A rubber spool seal lies in a moulded cage that is open on one side, and this part closes it. From the seal's mid-plane, the cage's end face, 13.8 to 15.4 mm across, is at -0.9 mm, and at -1.7 mm stand either the six legs of the next cage, on a 14.1 mm circle, or the shoulder of the valve's 17 mm bore; the part passes 148 N between them at 10 bar. It must also hold the seal's rim (12.1 to 14 mm across, 1.7 mm wide, on a 0.8 mm web), flank a 15 × 1 mm O-ring that seals on the bore, enter that bore from its end, and let a greased 10 mm spool slide through at -5 to 50 °C; a valve takes six, which makes 300,000 a year.

The seal can only be laid into its cage from one side, so a separate ring closes the groove behind it. At 300,000 a year it is injection moulded, in PBT-GF30 for stiffness and a steady thickness.

Its 0.8 mm flange fills the space between cage and legs. The two press on nearly the same circle, so the 148 N squeezes the flange and hardly bends it. At 16.9 mm across, the flange leaves the O-ring a gap of only 0.05 mm to the bore.

A 12 mm lip reaches to 0.45 mm from the mid-plane. That puts it 0.4 mm behind the seal's rim, which it holds against pressure, and 0.05 mm clear of the web. The 10.4 mm hole stands 0.2 mm off the spool all round. A 0.4 mm chamfer on the outer edge of the back leads the ring into the bore.

The model, in CadQuery:

```python
"""Cage ring."""

import cadquery as cq

LEAD_IN = 0.4
CAGE_D = 16.9
CAGE_ID = 10.4
RING_T = 0.8
LIP_D = 12
LIP_GAP = 0.9
NEST_W = 1.8
BREAK = 0.15

face = -NEST_W / 2
result = (
    cq.Workplane("YZ", origin=(face - RING_T, 0, 0))
    .circle(CAGE_D / 2)
    .extrude(RING_T)
    .faces(">X")
    .workplane()
    .circle(LIP_D / 2)
    .extrude(-LIP_GAP / 2 - face)
    .faces(">X")
    .workplane()
    .hole(CAGE_ID)
    .faces("<X")
    .edges(cq.selectors.RadiusNthSelector(0))
    .chamfer(BREAK)
    .faces("<X")
    .edges(cq.selectors.RadiusNthSelector(-1))
    .chamfer(LEAD_IN)
)
```
